- Job: keep two parallel brick rails of a toy robot at their distance, across an open well.
- The rails are one stud wide, with their stud rows 20 mm to each side of the middle. Studs are 4.8 mm across, 1.7 high and 8 mm apart.
- It can hold one stud on each rail, no more. Two of these pieces lie side by side, 8 mm from middle to middle.
- Pupils should be able to build on top with the same studs. The system's plate height is 3.2 mm.
- A sideways shove on the robot reaches about 2 N before the feet slide.
- Pressed on and pulled off by hand, about thirty times.
- Quantity: 15,000 a year.

The load is small, but a single stud at each end has to take it, so the grip on those two studs decides the part. ABS is stiff enough to hold and springs enough to survive thirty rebuilds. It is injection moulded in a simple two-part tool.

The plate is 47.8 × 7.8 × 3.2 mm with six studs on top, which puts its end sockets over the two rails. Under a 1.2 mm roof, the walls stand 4.7 mm apart and squeeze a 4.8 mm stud by 0.1 mm. Five posts of 3.22 mm between the stud places close each socket on its inner side.

The gate is in the middle of one long edge. Two plates side by side have only 0.2 mm between them, so they are laid with their gated edges facing apart.

The model, in FreeCAD:

```python
"""Tie plate."""

import math
import FreeCAD as App
import Part
from FreeCAD import Vector

MODULE, PLAY = 8, 0.2
PLATE_H = 3.2
ROOF = 1.2
STUD_D, STUD_H = 4.8, 1.7
STUD_GRIP, TUBE_GRIP = 0.1, 0.02  # interference between studs and the walls, which spring, and the tubes, which hardly do
LEAD_IN = 0.3
DRAFT = 0.5
SLOPE = math.tan(math.radians(DRAFT))
SOCKET_H = PLATE_H - ROOF
POST_D = MODULE - STUD_D + TUBE_GRIP


def span(studs):
    """Outside length of a piece of so many modules."""
    return studs * MODULE - PLAY


def socket_span(studs):
    """Between the walls that grip a row of studs."""
    return (studs - 1) * MODULE + STUD_D - STUD_GRIP


def row(count, diameter, height, z):
    """Cylinders one module apart along x, centred on the origin."""
    return [
        Part.makeCylinder(diameter / 2, height, Vector((i - (count - 1) / 2) * MODULE, 0, z))
        for i in range(count)
    ]


def rectangle(length, width, z):
    x, y = length / 2, width / 2
    return Part.makePolygon([
        Vector(-x, -y, z), Vector(x, -y, z), Vector(x, y, z), Vector(-x, y, z), Vector(-x, -y, z),
    ])


def stud_socket(nx, ny):
    length, width = socket_span(nx), socket_span(ny)
    socket = Part.makeBox(length, width, SOCKET_H, Vector(-length / 2, -width / 2, 0))
    return socket.cut(row(nx - 1, POST_D, SOCKET_H, 0))


nx = 6
ny = 1
height = PLATE_H

inset = 2 * height * SLOPE
brick = Part.makeLoft([
    rectangle(span(nx), span(ny), 0),
    rectangle(span(nx) - inset, span(ny) - inset, height),
], True, True)
brick = brick.cut(stud_socket(nx, ny))
brick = brick.multiFuse(row(nx, STUD_D, STUD_H, height)).removeSplitter()

stud_rims = [e for e in brick.Edges if e.BoundBox.ZMin > height + STUD_H - 0.01]
result = brick.makeChamfer(LEAD_IN, stud_rims)
Part.show(result)
```
